Design the hand lever of a counter-mounted potato cutter.

- Datum: the pivot pin on the carriage, 125 mm above the counter. The blades are ahead.
- Second pin, at the tail: 63 mm behind and 82 mm below the datum when the lever is 12 degrees short of its end position. Two links run forward from this pin to an anchor on the frame, which is then 38 mm ahead of the datum and 87 mm below it, and keep the pin from swinging back.
- Both pins are 8 mm and run in bought flanged bushes, 10 mm outside with 1 mm flanges. Each eye sits in a 16 mm gap.
- The tail works through an 18 mm slot.
- Turned back 90 degrees from the position above, the lever is open. The carriage then fills the space 28 to 41 mm ahead of the datum, down to 40 mm below it, and the pusher 41 to 64 mm ahead, down to 46 mm. The pivot's mounting and its screw heads reach back to 15 mm ahead, down to 23 mm, and from 20 mm ahead down to 30 mm.
- Effort: 420 N at the pivot for at most 200 N at the hand, friction included, when the tail is straight below. Rarely 1,500 N.
- A gloved hand needs 95 mm of clear width, with a 2 mm soft covering on the bar.
- Nothing higher than 420 mm above the counter.
- Wet; no bare iron. 4,000 a year.

The eyes are 103 mm apart, so the hand's distance sets the effort. I put the crossbar 231 mm from the pivot. With the tail straight below, the ratio is about 3.2, and 420 N needs 131 N before friction. The bar's top stays near 370 mm.

At 1,500 N the hand gives 470 N and the pivot sees 109 N·m. The shank is 12.7 mm wide and about 21 mm deep at its slimmest near the pivot, which gives 117 MPa. Ductile iron carries that well. It is sand cast on its side, parted down the middle, with a core in the loop, then nickel plated all over, eyes included.

The tail is cranked. In the open position it drops steeply from the pivot and then runs forward beneath the pusher.

Both hubs are 13.6 mm wide, which with two flanges leaves 0.4 mm of play in the gap. Sand casting does not hold the width that closely, so the hubs are cast 1.5 mm thicker on each face and milled down. The eyes are reamed for the bushes. Both are machined before plating, with room for the nickel, and finish at 13.6 and 10 mm. The loop is 114 mm wide inside, so 110 mm remains once covered.

CAD program (CadQuery, mm):

```python
"""Handle."""

from math import cos, radians, sin, tan
import cadquery as cq

AXIS_Z = 125  # height of the pivot above the counter
PIVOT = (166, AXIS_Z)  # x, z of the pivot pin in the whole cutter
TAIL = (103, 43)  # pin between handle and links
EYE_D = 10
EYE_FLANGE_T = 1
EAR_GAP = 16
HANDLE_W, HANDLE_R, HANDLE_DRAFT = 12.7, 2.5, 1
HUB_D, HUB_W = 17, EAR_GAP - 2 * EYE_FLANGE_T - 0.4
TAIL_AT = (TAIL[0] - PIVOT[0], TAIL[1] - PIVOT[1])
TAIL_W = 18
SHANK_BACK = [(-70, -19.5, 30), (-35.5, 6.5, 22)]  # x, z, radius, from the tail up to the loop
SHANK_FRONT = [(-8, 22, 5), (24, -10, 10), (-22, -10, 25), (-47.5, -29, 14)]  # from the loop round the pivot down to the tail
LOOP_AT, LOOP_ANGLE, LOOP_T = (-4, 0, 88.5), 47, 25.5
LOOP = cq.Plane(
    origin=LOOP_AT,
    xDir=(cos(radians(LOOP_ANGLE)), 0, sin(radians(LOOP_ANGLE))),
    normal=(-sin(radians(LOOP_ANGLE)), 0, cos(radians(LOOP_ANGLE))),
)
LOOP_Y = (57, 69)
BAR_X = (150, 170.5)  # the crossbar, along the loop
CROWN = LOOP_Y[1] * tan(radians(HANDLE_DRAFT))
LOOP_OUTSIDE = [(71.5, -HANDLE_W / 2, 22), (108.5, -LOOP_Y[1], 15), (BAR_X[1] - CROWN, -LOOP_Y[1], 12), (BAR_X[1], 0)]
HAND_HOLE = [(BAR_X[0] + CROWN, 0), (BAR_X[0], -LOOP_Y[0], 9), (116.5, -LOOP_Y[0], 8), (98, -25, 25), (97, 0)]


def outline(*corners):
    """A face from corners (x, y) or (x, y, radius)."""
    points = [cq.Vector(*c[:2]) for c in corners]
    sketch = cq.Sketch().face(cq.Wire.makePolygon(points, close=True))
    for x, y, r in (c for c in corners if len(c) == 3):
        sketch = sketch.vertices(cq.selectors.NearestToPointSelector((x, y, 0))).fillet(r).reset()
    return sketch


def sharp_edges(part):
    """The edges at which two faces meet in a corner."""
    solid = part.val()

    def is_sharp(edge):
        middle = edge.positionAt(0.5)
        normals = [face.normalAt(middle) for face in edge.ancestors(solid, "Face").Faces()]
        return cos(normals[0].getAngle(normals[-1])) < 0.9

    return part.edges().filter(is_sharp)


def handle_casting():
    """Origin on the pivot. One half is drawn, drafted away from the parting at y = 0, and mirrored. The hubs are drawn at their finished width."""
    on_loop = lambda u, n: LOOP.toWorldCoords((u, 0, n * LOOP_T / 2)).toTuple()[::2]
    tail_end = [(TAIL_AT[0] + side * TAIL_W / 2, TAIL_AT[1] - TAIL_W / 2, 8.5) for side in (1, -1)]
    side_view = outline(
        tail_end[1],
        *SHANK_BACK,
        (*on_loop(-3.5, 1), 15),
        on_loop(200, 1),
        on_loop(200, -1),
        (*on_loop(-1, -1), 15),
        *SHANK_FRONT,
        tail_end[0],
    )
    loop_view = outline((-230, 0), (-230, -HANDLE_W / 2), *LOOP_OUTSIDE, *HAND_HOLE)
    half = (
        cq.Workplane("XZ")
        .placeSketch(side_view)
        .extrude(LOOP_Y[1] + 2, taper=HANDLE_DRAFT)
        .intersect(cq.Workplane(LOOP).workplane(offset=-150).placeSketch(loop_view).extrude(300))
    )
    half = sharp_edges(half).filter(lambda e: e.positionAt(0.5).y < -1).fillet(HANDLE_R)
    hubs = cq.Workplane("XZ").pushPoints([(0, 0), TAIL_AT]).circle(HUB_D / 2).extrude(HUB_W / 2, both=True)
    return half.mirror("XZ", union=True).union(hubs)


eyes = cq.Workplane("XZ").pushPoints([(0, 0), TAIL_AT]).circle(EYE_D / 2).extrude(HUB_W, both=True)
handle = handle_casting().cut(eyes)

result = handle
```
